We need the fork that holds a round headphone earpiece and lets its height be set. Datum is the earpiece's tilt axis.

The earpiece body is 44.6 mm across there. It rocks on two 1.5 mm pins, which you hold; they are 6 mm long under the head and must end 20 mm from the centre. From 8.4 mm toward the ear the earpiece widens to 48.4 mm, and that edge should stop the tilt at about 15 degrees.

Above, the fork runs through a round 4.5 mm bore, 8 mm long, in the headband. The bore's middle lies anywhere from 36 to 58 mm above the datum. The fork must slide and turn there and hold by friction, at 3 to 10 N. A cap with a 4.6 mm bore is glued over its top 7 mm.

Pulling the set open brings up to 7.2 N at the tilt axis. It is a visible part, handled daily. Quantity: 40,000 a year.

The friction needs a spring, and the fork can be its own. I bend one half-round wire, 2 mm deep, into a ring and bring both ends up flat to flat, 0.5 mm apart, as a 4.5 mm stem. Formed with its bends open, by 4.5 degrees a side in the ring and 2.5 in the neck, the loop presses each half on the bore with about 10 N, which makes 6 N of friction. The model shows the legs parallel; bent to that shape, the fork would not grip. The crown's radius is 2.15 mm, so only the crown bears.

The ring's flat has a 24 mm radius. It clears the body by 1.7 mm and lies in the path of the wider edge. Its outside, at 26 mm, puts the pins' ends at 20 mm. The pin holes are 1.4 mm, for a press fit.

The top ends turn in by 2.5 degrees, so the stem stays narrow inside its cap, and a 1.4 mm cross hole keys the glue.

With 7.2 N at 54 mm, the two halves see about 56 MPa in bending. Aluminium 6061 is bent in the softer T4 temper, aged to T6, polished and plated with nickel and chromium.

The model, in build123d:

```python
"""Yoke, drawn with parallel legs, its top ends 0.17 short of meeting; the free bends stand open by 4.5 degrees a side in the ring and 2.5 in the neck."""

from math import acos, degrees, radians, sin
from build123d import *

STEM_D, STEM_GAP, STEM_TOP = 4.5, 0.5, 69.5
WIRE_H, WIRE_R = (STEM_D - STEM_GAP) / 2, 2.15  # rounder than the headband's bore, so that only its crown bears there
RING_R, NECK_R = 24, 9.2  # both to the wire's flat
RING_OUT = RING_R + WIRE_H
NECK_ANGLE = degrees(acos((NECK_R + STEM_GAP / 2) / (RING_R + NECK_R)))
NECK_TOP = (RING_R + NECK_R) * sin(radians(NECK_ANGLE))
TOE_L, TOE_R, TOE_ANGLE = 3.5, 12, 2.5  # the wire's ends turn in and prop each other inside the glued cap, where the plated stem stays narrower than the headband's bore
LEG_L = STEM_TOP - NECK_TOP - TOE_L - TOE_R * sin(radians(TOE_ANGLE))
PIN_GRIP_HOLE = 1.4
KEY_D, KEY_DOWN = 1.4, 2.5  # a cross hole in the stem's end, in which the epoxy keys

with BuildPart() as yoke:
    with BuildLine() as path:
        ring = JernArc((0, -RING_R), (1, 0), RING_R, 90 + NECK_ANGLE)
        neck = JernArc(ring @ 1, ring % 1, NECK_R, -NECK_ANGLE)
        leg = PolarLine(neck @ 1, LEG_L, 90)
        toe = JernArc(leg @ 1, leg % 1, TOE_R, TOE_ANGLE)
        PolarLine(toe @ 1, TOE_L, 90 + TOE_ANGLE)
    with BuildSketch(Plane.YZ):
        with Locations((WIRE_R - RING_OUT, 0)):
            Circle(WIRE_R)
        split(bisect_by=Plane.YZ.offset(-RING_R), keep=Keep.BOTTOM)
    sweep(path=path.line)
    mirror(about=Plane.YZ)
    Cylinder(PIN_GRIP_HOLE / 2, 3 * RING_OUT, rotation=(0, 90, 0), mode=Mode.SUBTRACT)
    with Locations((0, STEM_TOP - KEY_DOWN, 0)):
        Cylinder(KEY_D / 2, 2 * STEM_D, rotation=(0, 90, 0), mode=Mode.SUBTRACT)

result = yoke.part
```
